- A desktop camera mount stands on four of these. They keep it from sliding and keep its screws off the table.
- Neighbour: an aluminium base plate, 1.5 mm thick, with a 3.2 mm round hole for each foot. Datum is the plate's underside.
- Screw heads stand 2.1 mm below that face and must not touch the table.
- Load: the mount weighs 0.44 kg and may carry 0.2 kg far out to one side, so two feet can bear nearly all of it, about 3.1 N each.
- Fitting: by hand from below, without tools or glue; it must stay on when the mount is lifted.
- Dry rooms, painted and varnished tables.
- Number: 8,000 a year.

Grip, and a fit without tools, both call for a soft part, so the foot is one piece of compression-moulded silicone.

The pad is 7.5 mm across and 2.5 mm high, which leaves 0.4 mm under the 2.1 mm screw heads. At 3.1 N on about 31 mm² the pressure is 0.1 MPa. With a modulus near 2 MPa the pad sinks about 0.1 mm, so the heads stay clear.

A 4 mm button is squeezed through the 3.2 mm hole and opens out above the plate. The neck between is 3.1 mm across and as long as the sheet is thick, 1.5 mm, so the foot has no play up and down. The button's upper edge is rounded 0.6 mm to start it in the hole.

The mould parts at the pad's top face. The button is an undercut there, but silicone stretches enough to strip out, so the mould needs no slides. The pad tapers 0.1 mm per side toward the table.

CAD program (build123d, mm):

```python
"""Foot. A pad under the base plate, with a button that is pushed through it; z = 0 is the plate's underside."""

from build123d import *

SHEET = 1.5
FOOT_H = 2.5
FOOT_D, FOOT_NECK, FOOT_BUTTON, FOOT_BUTTON_H = 7.5, 3.1, 4, 0.9


def outline(points):
    """A face through corners (u, v), or (u, v, radius) where they are rounded."""
    with BuildSketch() as face:
        Polygon(*[p[:2] for p in points], align=None)
        for u, v, radius in (p for p in points if len(p) > 2):
            fillet(face.vertices().sort_by_distance((u, v, 0))[0], radius)
    return face.sketch


with BuildPart() as foot:
    with BuildSketch(Plane.XZ):
        add(outline([(0, -FOOT_H), (FOOT_D / 2 - 0.1, -FOOT_H, 0.5), (FOOT_D / 2, 0), (FOOT_NECK / 2, 0), (FOOT_NECK / 2, SHEET), (FOOT_BUTTON / 2, SHEET),
                     (FOOT_BUTTON / 2, SHEET + FOOT_BUTTON_H, 0.6), (0, SHEET + FOOT_BUTTON_H)]))
    revolve(axis=Axis.Z)

result = foot.part
```
